An adjustable needle trims the idle fuel of a carburettor. This part is what the needle works in. It sits deep in an aluminium housing and must neither turn nor creep.

Measured inward from the plane where the needle should seat, the housing's bore is 4.2 mm for the first 4 mm, then 4.00 mm for another 4 mm, then a 3.5 mm way on to the throat. The needle has a 1.97 mm pin, 2.3 mm long, with a metering notch cut in it, and a 45 degree cone behind the pin that shuts the flow. The pin must run freely and stay central, as play round it passes fuel too.

Petrol, idle suction of 0.65 bar, vibration. 200 a year.

The clearance round the pin is part of the metering, so the bore must keep its size after fitting. It is reamed to 2.00 mm, which leaves 0.03 mm on the 1.97 mm pin.

Pressing a small tube into a hole closes its bore. The jet is therefore 8 mm long with one 4.02 mm outside diameter: its inner half is a 0.02 mm press fit in the 4.00 mm bore, while the outer half stands free in the 4.2 mm part. The pin reaches at most 2.5 mm in, so it always runs in the free half.

The mouth has a 0.2 mm cone at 45 degrees for the needle's seat. At the other end a 3.9 mm pilot, 0.6 mm long, starts the jet straight. C360 brass turns and reams cleanly and makes a good seat for a needle turned by hand.

The part in build123d (millimetres):

```python
"""Idle jet. The needle's seat is at z = 0."""

from build123d import *

JET_D = 4
JET_L = 8
JET_BORE = 2
JET_PRESS = 0.02
JET_CONE, JET_PILOT = 0.2, (3.9, 0.6)  # the needle's seat, at 45 degrees; diameter and length of the end that goes in first
Z = Vector(0, 0, 1)
UP = (Align.CENTER, Align.CENTER, Align.MIN)


def drill(at, way, *steps, lead_in=0):
    """Cuts a stepped hole into the piece being built; steps are (diameter, depth)."""
    corners, top = [(0, 0), (steps[0][0] / 2 + lead_in, 0)] if lead_in else [(0, 0)], lead_in
    for d, depth in steps:
        corners, top = [*corners, (d / 2, top), (d / 2, depth)], depth
    revolve(Plane(at, z_dir=way) * half_section([*corners, (0, top)]), Axis(at, way), mode=Mode.SUBTRACT)


def groove(z, width, d):
    """Cuts a groove round the turned piece being built, from z upward."""
    revolve(half_section([(d / 2, z), (d, z), (d, z + width), (d / 2, z + width)]), Axis.Z, mode=Mode.SUBTRACT)


def half_section(points):
    """A turned piece's half section, from (radius, z) corners."""
    with BuildSketch(Plane.XZ, mode=Mode.PRIVATE) as section:
        with BuildLine():
            Polyline(points, close=True)
        make_face()
    return section.sketch


with BuildPart() as jet:
    Cylinder((JET_D + JET_PRESS) / 2, JET_L, align=UP)
    groove(JET_L - JET_PILOT[1], JET_PILOT[1], JET_PILOT[0])
    drill((0, 0, 0), Z, (JET_BORE, JET_L), lead_in=JET_CONE)

result = jet.part
```
